Two swivel castors at the front of a 60 kg delivery robot need a common carrier that joins them to a pair of rocking arms. Measured from the midpoint between the swivels, the castors stand 50 mm to each side; each has a 60 mm square top plate with four M6 fixings on a 46 mm square. The arms' flat undersides are 20 mm wide, centred 138 mm to each side, and run from 6 to 48 mm behind the swivel line, with M6 threads 15 and 39 mm behind it. Sensor brackets fill the space beyond 98 mm sideways and 15 mm forward; below the carrier they slope back to just behind the swivel line. If the robot tips forward, its whole weight rests on these castors, about 300 N each. It works indoors, and 2,000 are needed a year.

The carrier has to bridge 276 mm between the arms and take 300 N at each castor, 88 mm inside its screws. A flat 8 mm plate of 6061-T6 does this without welding or folding, so I cut the outline by laser and drill the holes in a jig.

Round the castors the plate is 64 mm deep, which leaves a 2 mm rim about their top plates. Bending there is 300 × 88 = 26 N m. Across two 6 mm stud holes 52 mm of width remain, so the stress is 26,400 / (52 × 8² / 6) = 48 MPa, far below yield.

Outside the castors the plate narrows to 34 mm, which keeps it behind the sensor brackets. At the start of that neck the stress is about 35 MPa. Its ends turn back as 20 mm tongues under the arms, each with two 6.6 mm holes for M6 screws 24 mm apart. The castor holes are 6 mm, for pressed-in studs, so the nuts go on from below.

The part in CadQuery (millimetres):

```python
"""Castor beam. The origin lies 178 mm behind the midpoint between the swivels, on the underside; the front is toward -y."""

import cadquery as cq

SIDES = (-1, 1)
CLEAR = {3: 3.4, 4: 4.5, 5: 5.5, 6: 6.6}  # ISO 273 clearance holes
FRONT_CASTOR = (50, -178)  # x and y of one swivel of the pair
CASTOR_PLATE = 60
CASTOR_HOLES = 46
ARM_X = 138
ARM_W = 20
ARM_NOSE = (-172, 117)
ARM_IN = ARM_X - ARM_W / 2
ARM_OUT = ARM_X + ARM_W / 2
BEAM_T = 8
BEAM_RIM = 2
BEAM_NECK_Y = -180
BEAM_END_Y = -130
BEAM_SCREW_Y = (-163, -139)


def pair(x, y):
    return [(-x, y), (x, y)]


def four(x, y, centre=(0, 0)):
    return [(centre[0] + i * x, centre[1] + j * y) for j in SIDES for i in SIDES]


def grid(size, centre=(0, 0)):
    return four(size[0] / 2, size[1] / 2, centre)


FRONT_STUDS = [p for c in pair(*FRONT_CASTOR) for p in grid((CASTOR_HOLES, CASTOR_HOLES), c)]
BEAM_SCREWS = [p for y in BEAM_SCREW_Y for p in pair(ARM_X, y)]


def mirrored_outline(right, r):
    """A plate's outline from the corners of its right half, front to rear."""
    left = [(-x, y) for x, y in right[::-1]]
    return cq.Sketch().polygon([*right, *left, right[0]]).vertices().fillet(r)


(x, y), rim = FRONT_CASTOR, CASTOR_PLATE / 2 + BEAM_RIM
right = [
    (x + rim, y - rim),
    (x + rim, BEAM_NECK_Y - 14),
    (x + rim + 14, BEAM_NECK_Y),
    (ARM_X, BEAM_NECK_Y),
    (ARM_OUT, ARM_NOSE[0]),
    (ARM_OUT, BEAM_END_Y),
    (ARM_IN, BEAM_END_Y),
    (ARM_IN, y + rim),
]
beam = (
    cq.Workplane("XY")
    .placeSketch(mirrored_outline(right, 3))
    .extrude(BEAM_T)
    .faces(">Z")
    .workplane(origin=(0, 0, 0))
    .pushPoints(FRONT_STUDS)
    .hole(6)
    .pushPoints(BEAM_SCREWS)
    .hole(CLEAR[6])
)

result = beam
```
